Two piston rods push and pull a slide's table through this cross-piece at its front end. Datum: x from the middle, y from the table's end face, z from the machine's mounting plane, in mm.
- Table end face: reaches up to z 60; four M6 threads at x ±9 and ±27, z 50; 4 mm dowels at x ±18, pressed in through the yoke once it is in place.
- Each rod, at x ±25, z 16, ends in a spool: 18 mm flanges at y 1.5 to 3.5 and y 8.2 to 11.7, with a 10 mm neck between; the flanges' edges that face the neck are chamfered by 1.2 mm. The yoke is lowered onto them, and a rod may then stand 2 mm off along y. In use the rods must float 0.2 mm radially.
- Force: 491 N per rod at 10 bar.
- A fixed rail end, x ±9.5, z 31 to 42, stands at y −0.1, and the yoke overruns it by 3 mm.
- Tooling on the front: M6 at x ±40, z 16 and 36; 12 mm sleeves at x 0, same heights.
- Yearly need: 1,500.

The spools decide the shape: they must enter from below and then be held along the stroke. I mill a 12 mm plate from 6061-T6 bar with two forks that are open at the bottom. Each fork is a 4.5 mm web with a 10.4 mm slot for the 10 mm neck, between recesses 19 mm wide for the flanges. That gives the 0.2 mm of float. The slots flare by 2.5 mm a side at the mouth, so the yoke needn't be aimed exactly, and the web's edges are chamfered by 0.8 mm, which with the flanges' 1.2 mm takes in a rod that stands 2 mm off.

The rods push 34 mm below the screws, so the plate pries about its top edge. At 10 bar each M6 takes 982 × 43.6 / 9.6 / 4 = 1,100 N, which is modest for that size. The heads are sunk, so tooling can lie flat on the front. A nest 4 mm deep in the rear face takes the rail's end during the overrun, with 1.1 mm left.

The model, in CadQuery:

```python
"""Yoke. Its rear face lies at y = 0."""

import cadquery as cq

HEIGHT = 60
BEVEL_W, BEVEL_H = 1.5, 2  # long upper edges
LEAD_IN = 0.3  # mouths of holes
M6 = (6, 1, 5)
DECK_Z = 31
BORE_X = 25
BORE_Z = 16
GRID = 40
CENTRING_D, CENTRING_L = 12, 2.6  # H7, for 12 mm centring sleeves
DOWEL_SLIP = 4.03
BAND_DEPTH = 0.4
YOKE_T, YOKE_W, YOKE_EDGE = 12, 103, 0.5
YOKE_BOTTOM = 1
YOKE_TOP = HEIGHT - BAND_DEPTH
YOKE_SCREW_X, YOKE_DOWEL_X, YOKE_SCREW_Z = (-27, -9, 9, 27), (-18, 18), 50
YOKE_HOLE_D = 6.6
YOKE_HEAD_D = 11
YOKE_HEAD_L = 6.5
YOKE_MOUNT_Z = (BORE_Z, BORE_Z + GRID / 2)
FORK_W, FORK_RECESS_W, FORK_WEB_Y, FORK_WEB = 10.4, 19, 3.5, 4.5  # slots for the rods' spools
FLARE_W, FLARE_H, WEB_EDGE = 2.5, 6, 0.8  # lead the spools in, across and along the stroke
NEST_W, NEST_H, NEST_L, NEST_R = 24, 14, 4, 4.5  # clears the fixed rail's end during the overrun
CENTRE_H = 11
BORES = [(-BORE_X, BORE_Z), (BORE_X, BORE_Z)]


def yoke_outline():
    half = [(YOKE_W / 2, YOKE_BOTTOM), (YOKE_W / 2, YOKE_TOP - BEVEL_H), (YOKE_W / 2 - BEVEL_W, YOKE_TOP)]
    return [*half, *[(-x, z) for x, z in half[::-1]]]


def fork(width, start, depth):
    """Slots for both spools, which open downward in a flare."""
    r = width / 2
    slots = cq.Workplane("XZ", origin=(0, start, 0))
    for x, z in BORES:
        slots = (
            slots.moveTo(x - r - FLARE_W, YOKE_BOTTOM)
            .lineTo(x - r, YOKE_BOTTOM + FLARE_H)
            .lineTo(x - r, z)
            .threePointArc((x, z + r), (x + r, z))
            .lineTo(x + r, YOKE_BOTTOM + FLARE_H)
            .lineTo(x + r + FLARE_W, YOKE_BOTTOM)
            .close()
        )
    return slots.extrude(-depth)


yoke = (
    cq.Workplane("XZ")
    .polyline(yoke_outline())
    .close()
    .extrude(-YOKE_T)
    .faces(">Y")
    .edges()
    .chamfer(YOKE_EDGE)
)

# Forks for the spools: a chamfered web between two recesses
for start, depth in ((0, FORK_WEB_Y), (FORK_WEB_Y + FORK_WEB, YOKE_T)):
    yoke = yoke.cut(fork(FORK_RECESS_W, start, depth))
yoke = yoke.cut(fork(FORK_W, 0, YOKE_T))
reach = FORK_W / 2 + FLARE_W + WEB_EDGE
for x, z in BORES:
    slot_box = cq.selectors.BoxSelector((x - reach, 0, 0), (x + reach, YOKE_T, HEIGHT), boundingbox=True)
    yoke = yoke.edges("not |Y").edges(slot_box).chamfer(WEB_EDGE)

# Nest for the fixed rail's end
nest = (
    cq.Workplane("XZ", origin=(0, 0, DECK_Z + CENTRE_H / 2))
    .rect(NEST_W, NEST_H)
    .extrude(-NEST_L)
    .edges("|Y")
    .fillet(NEST_R)
)
yoke = yoke.cut(nest)

# Screws and dowels into the table, and the front mounting pattern
front = cq.Workplane("ZX", origin=(0, YOKE_T, 0))  # local coordinates are (z, x)
yoke = (
    yoke.copyWorkplane(front)
    .pushPoints([(YOKE_SCREW_Z, x) for x in YOKE_SCREW_X])
    .cboreHole(YOKE_HOLE_D, YOKE_HEAD_D, YOKE_HEAD_L)
    .copyWorkplane(front)
    .pushPoints([(YOKE_SCREW_Z, x) for x in YOKE_DOWEL_X])
    .hole(DOWEL_SLIP)
    .copyWorkplane(front)
    .pushPoints([(z, x) for x in (-GRID, GRID) for z in YOKE_MOUNT_Z])
    .hole(M6[0])
    .copyWorkplane(front)
    .pushPoints([(z, 0) for z in YOKE_MOUNT_Z])
    .hole(CENTRING_D, CENTRING_L)
)
yoke = (
    yoke.faces(">Y")
    .edges("%CIRCLE")
    .filter(lambda edge: edge.radius() < FORK_RECESS_W / 2 - LEAD_IN)
    .chamfer(LEAD_IN)
)

result = yoke
```
